The pinion for the fourth stage of a servo's gear train turns on a fixed, hardened 1.2 mm pin, between shims whose faces are at z 0 and z 6.5. It drives a wheel of 23 teeth, module 0.3, 25 degrees, shifted by -0.3, at 4.95 mm from the pin and from z 0.1 to 2.7, at 2.3:1. A separate moulded wheel, 1.8 mm thick, sits on it from z 3.3 to 5.1 and must turn it with 0.27 N m at stall. Above that, from z 5.4 to 6.4, another gear of 6.66 mm diameter turns on an axis 4.4 mm away and must not be touched. Play on the pin shows at the servo's output, so it should stay near 0.01 mm, yet the shop can't grind this bore after hardening. It makes 5,000 servos a year, with one pinion in each.

At 0.27 N m the ten teeth carry about 180 N at a pitch radius of 1.5 mm, so the pinion is 16MnCr5, turned, hobbed and case-hardened.

One pass of the hob serves two jobs. The teeth keep their full 3.75 mm diameter over the lowest 3.3 mm, where they drive. Over the next 1.8 mm they are turned down to 3.2 mm and become a toothed seat, which turns the separate wheel by its flanks. The step between them is the shoulder that the wheel is pressed against.

A collar reaches up to the top shim. At 1.9 mm across it clears the neighbouring gear by 0.12 mm, and it lies under the 2.43 mm root circle, so the hob passes over it.

The bore is 1.21 mm, reamed before hardening; each pinion is then paired with a graded pin. The rim under the roots is 0.61 mm, about nine tenths of a tooth's depth.

The model, in build123d:

```python
"""Fourth pinion."""

import math
from collections import namedtuple
from build123d import *

THIN_LEAD_IN = 0.2
Stage = namedtuple("Stage", "module pinion wheel face z backlash")
STAGES = {
    1: Stage(0.15, 10, 40, 0.8, 25.9, 0.03),
    2: Stage(0.15, 10, 43, 1, 31.7, 0.03),
    3: Stage(0.2, 10, 34, 1.8, 29.6, 0.03),
    4: Stage(0.3, 10, 23, 2.6, 26.4, 0.015),
    5: Stage(0.3, 11, 27, 4.4, 21.7, 0.015),
}
PRESSURE_ANGLE, SHIFT, PINION_ADDENDUM, DEDENDUM = 25, 0.3, 0.95, 1.25  # in modules; pinions are shifted out, wheels in
WHEEL_TOP_Z = {n: s.z + s.face for n, s in STAGES.items()}
END_PLAY = 0.1
CEILING_Z, LOW_CEILING_Z, SPIGOT_Z = 33, 29.3, 29.3
WELL_FLOOR_Z = {1: 25.7, 3: 26.1, 5: 21.4}  # under the first wheel, the fourth stage and the fifth
JOURNAL_L = 1.1
Pin = namedtuple("Pin", "d length floor ceiling seat spare play")
PINS = {
    2: Pin(0.8, 7, SPIGOT_Z, CEILING_Z, 1.8, 0.4, 0.02),
    3: Pin(1.2, 10, WELL_FLOOR_Z[3], CEILING_Z, 1.6, 0.4, 0.01),
    4: Pin(1.5, 14, WELL_FLOOR_Z[5], LOW_CEILING_Z, 2.7, 0.6, 0.01),
}
SHIM_T = 0.2
GEAR_Z = {1: WELL_FLOOR_Z[1] - JOURNAL_L, **{n: p.floor + SHIM_T for n, p in PINS.items()}}
GEAR_TOP_Z = {1: CEILING_Z - END_PLAY + JOURNAL_L, **{n: p.ceiling - END_PLAY - SHIM_T for n, p in PINS.items()}}
STUB_D = {3: 3.2, 4: 3.5}
COLLAR_D = 1.9
UP = (0, 0, 1)


def polar(radius, degrees):
    return radius * math.cos(math.radians(degrees)), radius * math.sin(math.radians(degrees))


def layer(sketch, z0, z1, mode=Mode.ADD):
    """Extrudes a plan between two heights."""
    extrude(sketch.moved(Location((0, 0, z0))), z1 - z0, dir=UP, mode=mode)


def half_section(*points):
    """Points (radius, z) for a revolve about z."""
    with BuildSketch(Plane.XZ, mode=Mode.PRIVATE) as section:
        Polygon(*points, align=None)
    return section.sketch


def seat(x, y, d, mouth, floor, lead_in):
    """Cuts a flat-bottomed bore with a chamfered mouth."""
    r, way = d / 2, math.copysign(1, floor - mouth)
    section = half_section((0, mouth), (r + lead_in, mouth), (r, mouth + way * lead_in), (r, floor), (0, floor))
    revolve(section.moved(Location((x, y, 0))), Axis((x, y, 0), UP), mode=Mode.SUBTRACT)


def pinion_d(n):
    return STAGES[n].module * (STAGES[n].pinion + 2 * PINION_ADDENDUM + 2 * SHIFT)


def toothed(module, teeth, shift, outer_d, backlash=0):
    """Involute teeth, two arcs a flank, with rounded roots; one tooth points along +x."""
    alpha, pitch_r = math.radians(PRESSURE_ANGLE), module * teeth / 2
    base, root, tip = pitch_r * math.cos(alpha), pitch_r + module * (shift - DEDENDUM), outer_d / 2
    thickness = module * (math.pi / 2 + 2 * shift * math.tan(alpha)) - backlash
    roll = lambda r: math.sqrt(max(0, (r / base) ** 2 - 1))
    half = lambda r: math.degrees(thickness / (2 * pitch_r) + math.tan(alpha) - alpha - roll(r) + math.atan(roll(r)))
    foot, step = max(base, root + 0.25 * module), 360 / teeth
    radii = [foot + share * (tip - foot) for share in (0, 0.12, 0.35, 0.65, 1)]
    with BuildSketch(mode=Mode.PRIVATE) as plan:
        with BuildLine():
            for at in (k * step for k in range(teeth)):
                rising, falling = [polar(r, at - half(r)) for r in radii], [polar(r, at + half(r)) for r in reversed(radii)]
                tooth = [*rising, polar(tip, at), *falling, polar(root, at + step / 2), polar(foot, at + step - half(foot))]
                for k in range(0, len(tooth) - 1, 2):
                    ThreePointArc(*tooth[k : k + 3])
        make_face()
    return plan.sketch


def pinion_plan(n, outer_d=None):
    return toothed(STAGES[n].module, STAGES[n].pinion, SHIFT, outer_d or pinion_d(n))


def gear_heights(n):
    """The underside and top of gear n's wheel, and its whole length, from its lower end."""
    return tuple(round(z - GEAR_Z[n], 3) for z in (STAGES[n].z, WHEEL_TOP_Z[n], GEAR_TOP_Z[n]))


def gear_bore(n):
    return PINS[n].d + PINS[n].play


def pinion_profile(n):
    """Outside (radius, z) of the turned blank of gear n's pinion: full teeth, the stub for the wheel, and a collar if the gear is longer."""
    (low, high, length), tip, stub = gear_heights(n), pinion_d(n + 1) / 2, STUB_D[n] / 2
    points = [(tip - THIN_LEAD_IN, 0), (tip, THIN_LEAD_IN), (tip, low), (stub, low), (stub, high - THIN_LEAD_IN), (stub - THIN_LEAD_IN, high)]
    return points + [(COLLAR_D / 2, high), (COLLAR_D / 2, length)] * (length > high)


n = 3

length = gear_heights(n)[2]
with BuildPart() as part:
    layer(pinion_plan(n + 1), 0, length)
    revolve(half_section((0, 0), *pinion_profile(n), (0, length)), Axis.Z, mode=Mode.INTERSECT)
    seat(0, 0, gear_bore(n), 0, length, THIN_LEAD_IN)

result = part.part
```
